This part is the floor and left wall of a benchtop vacuum oven's cabinet, 394 mm wide, 570 deep and 410 high. Sizes run from the front left corner on the bench: x right, y back, z up.

- Floor underside at z 15, on four M8 feet at x 41 and 353, y 60 and 465, screwed into DIN 929 weld nuts on top of the floor. They carry 120 kg.
- A 220 °C chamber stands on supports over the feet, with M5 fixings at x 23 and 371, 25 mm before and behind each foot.
- Hinges for 8 kg of doors: M5, into a frame behind, at y 16.5, z 52.5, 85.5, 372.5 and 405.5.
- A control column covers the left wall from y 30 back: M4 at y 130, 320, 510, z 44 and 396.
- Electrics carrier: M4 at y 158 and 462, z 170 and 290.
- Heater nuts at y 115, 265, 415, z 169 and 289 must be reachable from the left.
- Gas tubes cross the wall behind y 550, z 298 to 384.
- Wires cross the wall in 16 mm snap-in grommets at y 555, z 70, 102 and 270, and two thermostat capillaries at y 555, z 221 and 237.
- Roof and right side are one cover, which must lift off this part: M4 along the floor's right edge at y 120, 325 and 530, z 27. Two 30 mm tabs hang from it in the plane of the left wall, at y 170 and 470, down to z 388.
- Back panel: M4 at x 40 and 340, z 27.
- 400 a year.

The chamber must stay put while roof and right side come away, so floor and left wall are one L-shaped sheet. It is 1.2 mm 304, laser cut and bent.

The sheet can be this thin because each chamber support stands over a foot, and the 120 kg hardly bends the floor. M4 has a 0.7 mm pitch, so the sheet would hold less than two threads. The M4 and M5 fixing holes are sized for clinch nuts, except at the hinges, where 5.5 mm holes let the bolts through to a backing behind.

The four foot holes are 10.5 mm, +0.1, because the M8 weld nuts have a 10.5 mm centring collar that must drop into them. A 9 mm hole would clear the feet's M8 studs, but it is 1.5 mm too small for the collar, and the nuts couldn't seat.

Six 16 mm holes let a socket reach the heater nuts while the side insulation is out. The electrics carrier covers the four at y 265 and 415, so it must be unscrewed first. A notch in the wall's rear edge passes the gas tubes.

The wall ends 8 mm below the cabinet's top, which puts the seam with the roof behind the column. A 22 mm upstand along the right edge gives the removable side something to screw to. Lips of 16 mm stiffen the front edges.

The part in CadQuery (millimetres):

```python
"""Base."""

import cadquery as cq

T = 1.2
THICK = 2
BEND, RELIEF, GAP = 2 * T, 0.5, 0.3  # outside bend radius, corner relief, gap between flanges
CORNER = BEND + RELIEF
CLINCH = 5.4
CLINCH_M5 = 6.4
WIDTH, DEPTH, HEIGHT, FOOT, LIP = 394, 570, 410, 15, 16
TOP = FOOT + HEIGHT
MIDDLE = FOOT + HEIGHT / 2
SEAM, LAP, TAB, EDGE = TOP - 8, 22, 30, 12  # the cover's seam behind the column, its laps and tabs, screws from an edge
FRAME_SIDES = 33
CX, CZ = WIDTH / 2, 229
BORE = 300
WALL = 6
HALF = BORE / 2 + WALL
WIRE_Y = 555
FEET_Y = (60, 465)
FEET = [(CX + s * HALF, y) for s in (-1, 1) for y in FEET_Y]
SUPPORT_SLOTS = [(18, -25), (18, 25)]
SUPPORT_SCREWS = [(CX + s * (HALF + u), y + v) for y in FEET_Y for s in (-1, 1) for u, v in SUPPORT_SLOTS]
SHORT = 28
SHELF_UNDER = CZ - BORE / 2 + SHORT - THICK
PROBE_D = 6
PROBE = (CX, SHELF_UNDER - PROBE_D / 2)
HEATER_Y, HEATER, STUD_ROWS, WELL_ROWS = 265, (460, 240, 3), (-60, 60), (-8, 8)
HEATER_STUDS = [(u, v) for u in (-150, 0, 150) for v in STUD_ROWS]
LEAD_OUT = HALF + HEATER[2] / 2
HEATER_LEADS = {"left": (CX - LEAD_OUT, 270), "right": (CX + LEAD_OUT, 125), "floor": (150, CZ - LEAD_OUT), "roof": (95, CZ + LEAD_OUT)}
WELLS = [CZ + v for v in WELL_ROWS]
BOLT_OFF = 14.5
BOLT_PITCH = 33
INNER_AXIS = 2
INNER_HINGES = (CZ - 160, CZ + 160)
COLUMN_ROW = 176
COLUMN_SCREWS = [(y, MIDDLE + s * COLUMN_ROW) for y in (130, 320, 510) for s in (-1, 1)]
TAB_SCREWS, COVER_SCREWS = [(y, MIDDLE + COLUMN_ROW) for y in (170, 470)], [(y, FOOT + EDGE) for y in (120, 325, 530)]
GROMMETS = {"high": HEATER_LEADS["left"][1], "probe": PROBE[1], "low": 70}  # heights
WALL_TIES, PROBE_TIE, FLOOR_TIES = {"w1": (524, GROMMETS["high"]), "w2": (524, GROMMETS["low"])}, (540, 170), {"b1": 310, "b2": 80}
GAS_NOTCH = (298, 384)
BACK_SCREWS = [(40, FOOT + EDGE), (340, FOOT + EDGE), (40, TOP - EDGE), (340, TOP - EDGE), (WIDTH - EDGE, MIDDLE),
               (-EDGE, 150), (-110, 288), (-110, TOP - EDGE)]  # in base, cover and column
PARTITION_Y = (170, 450)
PARTITION_SCREWS = [(y, z) for y in (PARTITION_Y[0] - 12, PARTITION_Y[1] + 12) for z in (170, 290)]


def block(x, y, z):
    size = [b - a for a, b in (x, y, z)]
    return cq.Workplane("XY").box(*size, centered=False).translate((x[0], y[0], z[0]))


def pins(d, plane, origin, points):
    """Cutters for holes through a sheet at that plane."""
    return cq.Workplane(plane, origin=origin).pushPoints(points).circle(d / 2).extrude(3.5, both=True)


def folded(plane, origin, leg, length, side=1):
    """Sheet bent square, with equal legs from an outer corner at the origin."""
    return (
        cq.Workplane(plane, origin=origin)
        .moveTo(side * leg, 0)
        .lineTo(side * BEND, 0)
        .tangentArcPoint((-side * BEND, BEND))
        .lineTo(0, leg)
        .lineTo(side * T, leg)
        .lineTo(side * T, BEND)
        .tangentArcPoint((side * T, -T))
        .lineTo(side * leg, T)
        .close()
        .extrude(length)
    )


def mitre(x, y, z, angle, cut=(-GAP / 2, GAP / 2)):
    return block((-2 * LAP, 2 * LAP), (-T, T), cut).rotate((0, 0, 0), (0, 1, 0), angle).translate((x, y, z))


def bolt_heights(hinges):
    return [z + s * BOLT_PITCH / 2 for z in hinges for s in (-1, 1)]


# left wall, floor and right flange
base = (
    cq.Workplane("XZ", origin=(0, BEND, 0))
    .moveTo(0, SEAM - GAP)
    .lineTo(0, FOOT + BEND)
    .tangentArcPoint((BEND, -BEND))
    .lineTo(WIDTH - T - BEND, FOOT)
    .tangentArcPoint((BEND, BEND))
    .lineTo(WIDTH - T, FOOT + LAP)
    .lineTo(WIDTH - 2 * T, FOOT + LAP)
    .lineTo(WIDTH - 2 * T, FOOT + BEND)
    .tangentArcPoint((-T, -T))
    .lineTo(BEND, FOOT + T)
    .tangentArcPoint((-T, T))
    .lineTo(T, SEAM - GAP)
    .close()
    .extrude(-(DEPTH - 2 * BEND))
)
base = base.cut(block((WIDTH - T - CORNER, WIDTH), (0, FRAME_SIDES + 2), (FOOT, TOP)))

# front and rear flanges
base = (
    base
    .union(folded("XY", (0, 0, FOOT + CORNER), LIP, SEAM - GAP - FOOT - CORNER))
    .union(folded("YZ", (CORNER, 0, FOOT), LIP, WIDTH - LIP - GAP - CORNER))
    .union(folded("YZ", (CORNER, DEPTH, FOOT), LAP, WIDTH - LAP - GAP - CORNER, side=-1))
    .cut(mitre(0, 0, TOP, 45, (-GAP / 2, LIP)))
    .cut(mitre(0, 0, FOOT, -45))
)

for y, z in TAB_SCREWS:
    base = base.cut(block((0, T), (y - TAB / 2 - 1, y + TAB / 2 + 1), (z - 9, TOP)))
for z in (GAS_NOTCH, (WELLS[0] - 5, WELLS[1] + 5)):  # for the gas lines and the capillaries
    base = base.cut(block((0, T), (WIRE_Y - 5, DEPTH), z))

left, right, floor, rear = (0, 0, 0), (WIDTH, 0, 0), (0, 0, FOOT), (0, DEPTH, 0)
base = (
    base
    .cut(pins(5.5, "YZ", left, [(INNER_AXIS + BOLT_OFF, z) for z in bolt_heights(INNER_HINGES)]))
    .cut(pins(CLINCH, "YZ", left, COLUMN_SCREWS + PARTITION_SCREWS))
    .cut(pins(CLINCH, "YZ", right, COVER_SCREWS))
    .cut(pins(16, "YZ", left, [(WIRE_Y, z) for z in GROMMETS.values()]))
    # a socket reaches the left heater's nuts
    .cut(pins(16, "YZ", left, [(HEATER_Y + u, CZ + v) for u, v in HEATER_STUDS]))
)
for v in (-5, 5):  # cable ties
    base = base.cut(pins(5, "YZ", left, [(y, z + v) for y, z in WALL_TIES.values()] + [(PROBE_TIE[0] + v, PROBE_TIE[1])]))
    base = base.cut(pins(5, "XY", floor, [(x, WIRE_Y + v) for x in FLOOR_TIES.values()]))
base = (
    base
    .cut(pins(10.5, "XY", floor, FEET))  # for the weld nuts' centring collars, +0.1
    .cut(pins(CLINCH_M5, "XY", floor, SUPPORT_SCREWS))
    .cut(pins(CLINCH, "XZ", rear, BACK_SCREWS[:2]))
)

result = base
```
